Each end of a toy roller's drum needs a disc that rolls on the floor and joins the drum's strips. The axle sits 25 mm above the floor and doesn't turn; its four edges lie on a 12.3 mm circle, and just outside the disc it has ears that reach 8.75 mm from the axis to keep the drum in place. Twelve slats, 2.5 mm thick, are pressed in from outside with end tabs 5.6 mm wide, their inner faces 21.5 mm from the axis. Four inner ribs have tabs of 8.1 x 2.5 mm centred at 13.25 mm radius. A leaning hand puts 6.2 N on each disc. No glue; 40,000 discs a year.

Sixteen strips have to be held by friction in one thin plate, so the joints decide its shape. It is 2.5 mm plywood, laser cut, 50 mm across to suit the axle's height.

The 13 mm hole runs on the axle's edges with 0.7 mm of play and is small enough for the ears to retain.

Twelve notches open at the rim and are 3.5 mm deep. They are 5.9 mm wide, with a small bump on each flank that narrows them to 5.5 mm. The slat's tab is pinched only there, so it starts easily and then grips. A slit 5.8 mm deep between neighbouring notches lets the wood give. The seated tabs end 0.8 to 1 mm below the rim, so the rim does the rolling; the open notches make it dip by under 0.2 mm.

The ribs' four slots, 8 x 2.46 mm, leave 5.5 mm of wood to the hole and 4.2 mm to the nearest slit.

The part in CadQuery (millimetres):

```python
"""Drum disc."""

import cadquery as cq

PLY = 2.5  # the batch's measured thickness, which every slot follows
SLOT = PLY - 0.04  # a slot is a little narrower than the sheet
TAB = 8  # length of the slot for a rib's split tab, which is 0.1 wider
SLIT = 0.3  # relief slits let the slats' notches yield
DRUM_D = 50
DRUM_HOLE = 13
SLATS = 12
SLAT_R = 21.5
SLAT_TAB = 5.5
BUMP, BUMP_FROM, BUMP_TO = 0.2, 0.9, 2.2  # on both flanks of a notch, where it pinches the slat's tab
DRUM_SLIT_DEPTH = 5.8
RIBS, RIB_R = 4, 13.25

pinch, flank = SLAT_TAB / 2, SLAT_TAB / 2 + BUMP
half = [
    (2 * PLY, flank),
    (BUMP_TO + 2 * BUMP, flank),
    (BUMP_TO, pinch),
    (BUMP_FROM, pinch),
    (BUMP_FROM - 2 * BUMP, flank),
    (0, flank),
]
slat_notch = (
    cq.Workplane("XY")
    .polyline(half + [(x, -y) for x, y in reversed(half)])
    .close()
    .extrude(PLY)
)
disc = (
    cq.Workplane("XY")
    .circle(DRUM_D / 2)
    .circle(DRUM_HOLE / 2)
    .extrude(PLY)
    .polarArray(SLAT_R, 0, 360, SLATS)
    .eachpoint(slat_notch.val(), combine="cut")
    .polarArray(DRUM_D / 2, 180 / SLATS, 360, SLATS)
    .rect(2 * DRUM_SLIT_DEPTH, SLIT)
    .cutBlind(PLY)
    .polarArray(RIB_R, 0, 360, RIBS)
    .rect(SLOT, TAB)
    .cutBlind(PLY)
)

result = disc
```
